Background: each solar panel of a satellite is gripped on the end of its drive shaft by a saddle and a removable cap. Design the cap. It lets the panel be fitted last.

- Shaft: 49.96 mm in diameter. A key in the saddle takes the torque.
- Saddle: its parting face lies on the shaft's centre plane and reaches 42 mm to each side. It has M5 threads 35 mm either side of the axis, 24.5 mm from the panel frame's face.
- A flange on the saddle fills the first 12 mm from that face; the saddle ends at 35 mm.
- At launch the shaft pries on the joint and pulls the cap off the saddle with up to 9.5 kN.
- The grip must have no play.
- Quantity: two a year.

No play means the screws must pull the cap onto the shaft before it meets the saddle. Its faces therefore stop 1.5 mm short of the parting plane, and its bore is 49.96 mm, the shaft's own size.

It is milled from 6061-T6 as one profile, 21 mm long, which sits between the saddle's flange and its end. Each side carries 4.75 kN. The thinnest wall over the shaft is 11.8 mm, so the pull there is 4,750 / (11.8 x 21) = 19 MPa. That wall also bends: its middle lies 30.9 mm from the shaft's axis and the screws pull at 35 mm, so it takes 4,750 x 4.1 = 19,475 N mm on a section modulus of 21 x 11.8² / 6 = 487 mm³, which is 40 MPa. Together that makes 59 MPa, and 6061-T6 yields at 276 MPa. This leaves room for a shaft that bears mostly on the crown: if it touched only the crown's middle, the 15 mm there would take 4,750 x 35 = 166,250 N mm on 21 x 15² / 6 = 788 mm³, which is 211 MPa. A cap 8 mm lower would be too weak: its wall would be 6.1 mm thick and see 37 MPa of pull and 256 MPa of bending, 293 MPa in all. The M5 screws see 4,750 / 14.2 = 335 MPa. They are 40 mm long, and reach 16 mm into the saddle.

The ears are 22.5 mm thick so that they bend little under the screw heads. Sloping flanks join them to the crown and leave room for the heads and a key.

CAD program (build123d, mm):

```python
"""Clamp cap."""

from build123d import *

CLEARANCE = {2.9: 3.4, 3: 3.4, 4: 4.5, 5: 5.5, 6: 6.6, 8: 9}
ARRAY_SHAFT_D = 50
SHAFT_END_D = ARRAY_SHAFT_D - 0.04
CLAMP_L = 35
CLAMP_CAP_L = 21
CLAMP_GAP = 1.5
PINCH_Y = 35
CLAMP_CAP = [(CLAMP_GAP, 42), (24, 42), (24, 28, 4), (40, 12, 10)]  # the wall over the shaft is 11.8 thick, because it bends as well as pulls
UP = (Align.CENTER, Align.CENTER, Align.MIN)
CUT = Mode.SUBTRACT


def over(points, z=0):
    """Screw places on a joint face, with the heads toward +z."""
    return [Pos(x, y, z) for x, y in points]


def facing(origin, way, x=None):
    return Location(Plane(origin=origin, x_dir=x, z_dir=way))


def outline(points, on=Plane.XY):
    """A polygon; a third number rounds that corner."""
    with BuildSketch(on) as sketch:
        Polygon(*[p[:2] for p in points], align=None)
        for p in points:
            if len(p) > 2 and p[2]:
                fillet(sketch.vertices().sort_by_distance((*p[:2], 0))[0], p[2])
    return sketch.sketch


def plate(sketch, t, way=(0, 0, 1), mode=Mode.ADD):
    extrude(sketch, amount=t, dir=way, mode=mode)


def rounds(places, d, z0, z1, mode=Mode.ADD):
    with Locations(*[place * Pos(0, 0, z0) for place in places]):
        Cylinder(d / 2, z1 - z0, align=UP, mode=mode)


def bore(d, z0, z1, at=(0, 0)):
    rounds(over([at]), d, z0, z1, CUT)


def holes(places, d, z0, z1):
    rounds(places, d, z0, z1, CUT)


def clearance(places, size, grip):
    holes(places, CLEARANCE[size], 0, grip)


PINCH_SCREWS = [facing((0, side * PINCH_Y, CLAMP_CAP_L / 2 - CLAMP_L), (1, 0, 0)) for side in (-1, 1)]

with BuildPart() as cap:
    plate(outline([*CLAMP_CAP, *[(p[0], -p[1], *p[2:]) for p in reversed(CLAMP_CAP)]], Plane.XY.offset(-CLAMP_L)), CLAMP_CAP_L)
    bore(SHAFT_END_D, -CLAMP_L, 0)
    clearance(PINCH_SCREWS, 5, CLAMP_CAP[1][0])

result = cap.part
```
